Needed: the short leg between an outrigger's bar and its screw-adjusted foot, on a movable lifting machine.

- The bar is 41.3 mm square. At work its underside is 174.5 mm above a level floor, and the leg stands square under its end, on the bar's centre line.
- The foot is bought. It has an M16 stud 45 mm long that begins 24 mm above its sole, and an 8 mm jam nut that locks it against the leg.
- The foot must adjust 10 mm up and down from a level floor.
- The load is 4.9 kN, straight down the leg.
- For stowing, the bar is turned and the leg lies beside the base. The base's nearest face is 20.6 mm from the leg's axis.
- 800 a year, used on dusty concrete.

A plain length of 31.75 mm round bar in S235 does this, sawn, drilled and tapped. The diameter leaves 7.9 mm of steel round the M16 thread and clears the base by 4.8 mm when stowed. It is also narrower than the bar by 4.8 mm a side, where a 4 mm weld fillet runs.

The length is set by the foot's travel. At 130 mm the leg ends 44.5 mm above the floor. On a level floor 24.5 mm of stud is engaged, and 14.5 mm with the foot screwed right down. With the foot 10 mm up, 10.5 mm is left for the 8 mm jam nut, and the stud reaches 34.5 mm into the leg. The thread is therefore 38 mm deep, in a hole drilled to 44 mm.

Strength doesn't decide anything: 4.9 kN on the 590 mm² round the thread is 8 MPa.

The model, in CadQuery:

```python
"""Outrigger post. Stands under the bar's end on a 4 mm fillet, and is tapped for the levelling foot."""

from math import radians, tan
import cadquery as cq

DRILL_POINT = 140
PITCH = {4: 0.7, 5: 0.8, 6: 1, 8: 1.25, 10: 1.5, 12: 1.75, 16: 2, 20: 2.5}
OUTRIGGER_POST_D, OUTRIGGER_POST_L, OUTRIGGER_TAP, OUTRIGGER_DRILL = 31.75, 130, 38, 44
PAD_STUD = 16


def half_section(*points):
    """A turned piece's half section, as (radius, z)."""
    return cq.Workplane("XZ").polyline(points).close()


def drilled(d, depth):
    """What a drill takes out below z = 0, with its point."""
    return half_section(
        (0, 0), (0, -depth - d / 2 / tan(radians(DRILL_POINT / 2))), (d / 2, -depth), (d / 2, 0)
    ).revolve(360, (0, 0), (0, 1))


post = (
    cq.Workplane("XY")
    .circle(OUTRIGGER_POST_D / 2)
    .extrude(OUTRIGGER_POST_L)
    .cut(cq.Workplane("XY").circle(PAD_STUD / 2).extrude(OUTRIGGER_TAP))
    .cut(drilled(PAD_STUD - PITCH[PAD_STUD], OUTRIGGER_DRILL).rotate((0, 0, 0), (1, 0, 0), 180))
)

result = post
```
